- Leads wash water from a hose fitting into the spray tube of a drone's lance, and holds both to the lance's support.
- Datum: the spray tube's axis, at the body's front face.
- Spray tube: 8 mm outside, 5 mm bore, entering 8 mm from the front.
- Hose fitting: a neck 11 mm in diameter with a 5 mm bore, square to the axis, 16 mm behind the front face. The neck ends 3 mm from the axis.
- Support: a 14 mm stainless tube, parallel, 12.5 mm from the axis and 140° round from the hose fitting.
- 12 l/min at 150 bar. Hose tugs of 25 N must go into the support and not the spray tube.
- Yearly need: 200.

Three tubes meet here, two of them under 150 bar. I want no seals that can work loose, so all three are silver-brazed to the body. C360 brass brazes well, cuts cleanly and doesn't rust.

The body is turned to 18 mm. A groove of 14.1 mm is milled along it as a saddle for the support, which gives a long joint for the hose's tugs. At its deepest the groove leaves 1.4 mm beside the spray tube's socket and about 3 mm beside the water passage.

The hose fitting sits in an 11.1 mm socket. Pressure pushes it out with 15 MPa × 95 mm² = 1.4 kN. Even at the socket's shallowest depth, 4.1 mm, that shears the braze with only 10 MPa. A 4 mm cross hole joins the two passages and costs about 1.3 bar. Behind the body a cone runs down to an 8 mm stem.

CAD program (CadQuery, mm):

```python
"""Inlet body."""

from math import cos, radians, sin, tan
import cadquery as cq

lance_d = 14
wand_d = 8
wand_bore = 5
wand_drop = 12.5
inlet_d, inlet_length, inlet_port, inlet_cone, inlet_turn, wand_socket = 18, 52, 16, (-32, -26), -40, 8
nipple_neck, nipple_floor, inlet_passage = 11, 3, 4


def turned(*points):
    """A solid of revolution about Z from (radius, z) points."""
    return cq.Workplane("XZ").polyline(points).close().revolve(360, (0, 0, 0), (0, 1, 0))


def blind(d, depth, point=140):
    """A drilled hole that ends in the drill's point."""
    return turned((0, 0), (d / 2, 0), (d / 2, -depth), (0, -depth - d / 2 / tan(radians(point / 2))))


inlet_profile = [(0, -inlet_length), (3.5, -inlet_length), (4, -inlet_length + 0.5), (4, inlet_cone[0]), (inlet_d / 2, inlet_cone[1]), (inlet_d / 2, -0.5), (inlet_d / 2 - 0.5, 0), (0, 0)]


def make_inlet_body():
    """Its saddle is brazed to the support, so that the spray tube takes no load from the hose."""
    turn = radians(-inlet_turn)
    saddle = (-wand_drop * sin(turn), wand_drop * cos(turn))
    socket = cq.Workplane("XY").circle((wand_d + 0.1) / 2).extrude(-wand_socket)
    neck = (
        cq.Workplane("XZ", origin=(0, -nipple_floor, -inlet_port))
        .circle((nipple_neck + 0.1) / 2)
        .extrude(inlet_d - nipple_floor)
    )
    passage = cq.Workplane("XZ", origin=(0, 0, -inlet_port)).circle(inlet_passage / 2).extrude(inlet_d)
    lance = cq.Workplane("XY").center(*saddle).circle((lance_d + 0.1) / 2).extrude(-inlet_length)
    return (
        turned(*inlet_profile)
        .cut(blind(wand_bore, inlet_port + 3))
        .cut(socket)
        .cut(neck)
        .cut(passage)
        .cut(lance)
    )


result = make_inlet_body()
```
